This plate is the only frame joining the four driven wheels of a small indoor robot, and its lowest equipment shelf. Dimensions are from its centre, with x and y along its edges.

- Four columns on x and y, 83 mm out, each held by an M3 stud.
- A motor bracket under each diagonal: M3 screws 71.5 and 96 mm out, 15 mm to either side. The bracket's flat top ends 105 mm out.
- A stick-on lead clip under each diagonal, 43 to 53 mm out, 12 mm wide.
- Four motor leads may pass up through the middle; their plugs measure 12.4 x 5 mm.
- Buyers fix boards of unknown size with M3 screws, and move them often.
- Each wheel pushes up with 20 N, up to 163 mm out; the columns bring down a 40 N payload and the upper shelves.
- Fits a 200 mm square. Dry rooms; 1,000 a year.

The wheels' upward push, well outside the columns, bends this plate, so stiffness sets its thickness. I use 2 mm stainless 304; 1.5 mm would sag 2.4 times as much. Stainless also doesn't rust where moved boards scrape through the black powder coat.

Everything is a flat laser cut. A 180 mm square leaves 7 mm outside the column centres. Cutting the corners by 33 mm ends the plate 104 mm out on the diagonals, so it rests on the brackets' flats and not on their bends.

Holes are 3.5 mm, which leaves M3 clearance after coating. Since the boards are unknown, sixteen slots 4 mm wide let a screw sit almost anywhere along them, and twelve scattered holes add fixed points. The slanting slots start 54 mm out, just past the lead clips. The 20 mm centre hole passes a lead's plug. Each bracket position also has four spare holes, but the bracket's flat closes them from below, so no board can be bolted there while the bracket is on.

The part in build123d (millimetres):

```python
"""Base deck."""

from build123d import *

SHEET_HOLE = 3.5  # for M3 in decks and brackets; the powder coat leaves 3.4
DECK_W = 180
DECK_CORNER = 33
DECK_ROUND = 1.5
BASE_DECK_T = 2  # it is the only frame between the wheels: 1.1 mm of sag and 90 MPa at the rated load
CENTRE_HOLE, SLOT_W = 20, 4
COLUMN_AT, EDGE_SLOT_AT = 83, 79
INNER_SLOT_L, RADIAL_SLOT_AT, SLANT_SLOT_AT = 42, 45, 56
EDGE_SLOT_FROM, LONG_SLOT_TO, SHORT_SLOT_TO = 4, 43, 33
BRACKET_HOLES = [(r, side * 15) for r in (71.5, 96) for side in (-1, 1)]  # along and across an axle
SPARE_HOLES = [(r, side * 8) for r in (76.5, 90.5) for side in (-1, 1)]
BOARD_HOLE_PAIRS = ((40.5, 18.5), (35, 8.5), (29, -16), (22, -59), (29, -63.5))
BOARD_HOLES = [(side * x, y) for x, y in BOARD_HOLE_PAIRS for side in (-1, 1)] + [(21.5, -31), (-22.5, -43.5)]
DECK_ANGLE = 45  # from a long edge to an axle


def deck_sketch():
    with BuildSketch() as plan:
        Rectangle(DECK_W, DECK_W)
        chamfer(plan.vertices(), DECK_CORNER)
        fillet(plan.vertices(), DECK_ROUND)
        Circle(CENTRE_HOLE / 2, mode=Mode.SUBTRACT)
        with PolarLocations(RADIAL_SLOT_AT, 4):
            SlotOverall(INNER_SLOT_L, SLOT_W, mode=Mode.SUBTRACT)
        with PolarLocations(SLANT_SLOT_AT, 4, DECK_ANGLE):
            SlotOverall(INNER_SLOT_L, SLOT_W, rotation=90, mode=Mode.SUBTRACT)
        for start, end in ((0, SHORT_SLOT_TO), (90, LONG_SLOT_TO)):
            with PolarLocations(EDGE_SLOT_AT, 2, start), GridLocations(0, end + EDGE_SLOT_FROM, 1, 2):
                SlotOverall(end - EDGE_SLOT_FROM, SLOT_W, rotation=90, mode=Mode.SUBTRACT)
        with PolarLocations(COLUMN_AT, 4):
            Circle(SHEET_HOLE / 2, mode=Mode.SUBTRACT)
        with PolarLocations(0, 4, DECK_ANGLE), Locations(*BRACKET_HOLES, *SPARE_HOLES):
            Circle(SHEET_HOLE / 2, mode=Mode.SUBTRACT)
        with Locations(*BOARD_HOLES):
            Circle(SHEET_HOLE / 2, mode=Mode.SUBTRACT)
    return plan.sketch


with BuildPart() as deck:
    extrude(deck_sketch(), BASE_DECK_T)

result = deck.part
```
